Each side of a table's trolley stands on a horizontal foot member with a castor near either end. Measure along it from its middle.

The post above ends in a steel saddle, 60 mm long and 40.5 mm wide inside, which straddles the member. Two M8 bolts cross the saddle at 19 mm either side of the middle, 20 mm below its seat. They are tightened on steel sleeves, 12 mm outside and 40 mm long.

The castors have M12 x 40 stems on vertical axes, 195 mm either side of the middle. Each must screw up and down for levelling and be locked from below by a 34 mm ring.

One castor can push up with 1,260 N, up to 28 mm outboard of its stem. Push-in plugs, 12 mm deep, may close open ends. Nothing may reach beyond 260 mm. Annual need: 40,000.

A closed section suits a member that is bent by the wheels and clamped from the sides. I choose 40 mm square S235 tube with a 1.5 mm wall. It fills the saddle with 0.5 mm to spare and matches the sleeves' length.

The worst bending is at the bolt nearer the loaded wheel: 1,260 N x 204 mm is 257 N·m, about 95 MPa. The 12.2 mm sleeve holes sit at mid-height in the side walls, where they cost little strength.

Each castor gets a 13 mm hole in the lower wall only, leading to a nut welded inside. The upper wall stays whole. The tube is 446 mm long, so it runs 28 mm past each stem. That supports the whole locking ring and leaves room for the nut and an end plug.

It is sawn and drilled in a jig, with no bending.

The part in FreeCAD (millimetres):

```python
"""Beam, lying along z from one end, its middle at z = 223; y points up."""

import FreeCAD as App
import Part
from FreeCAD import Vector

TUBE, WALL = 40, 1.5
SQUARE = (TUBE, TUBE, WALL)
BEAM_BOLTS = (-19, 19)
BEAM = 446
CASTOR_Y = 195
STEM_HOLE = 13
SLEEVE_HOLE = 12.2
BEAM_HOLES = [(0, BEAM / 2 + y, SLEEVE_HOLE) for y in BEAM_BOLTS]


def rounded_bar(width, depth, length, radius):
    """Solid bar along z, centred on the axis, with rounded long edges."""
    bar = Part.makeBox(width, depth, length, Vector(-width / 2, -depth / 2, 0))
    long_edges = [e for e in bar.Edges if abs(e.tangentAt(e.FirstParameter).z) > 0.9]
    return bar.makeFillet(radius, long_edges)


def tube(section, length, holes=()):
    """Steel tube along z with cross holes (y, z, d)."""
    width, depth, wall = section
    bore = rounded_bar(width - 2 * wall, depth - 2 * wall, length, wall)
    part = rounded_bar(width, depth, length, 2 * wall).cut(bore)
    for y, z, d in holes:
        part = part.cut(Part.makeCylinder(d / 2, 2 * width, Vector(-width, y, z), Vector(1, 0, 0)))
    return part


stem_holes = [
    Part.makeCylinder(STEM_HOLE / 2, TUBE, Vector(0, 0, z), Vector(0, -1, 0))
    for z in (BEAM / 2 - CASTOR_Y, BEAM / 2 + CASTOR_Y)
]

result = tube(SQUARE, BEAM, BEAM_HOLES).cut(stem_holes)
Part.show(result)
```
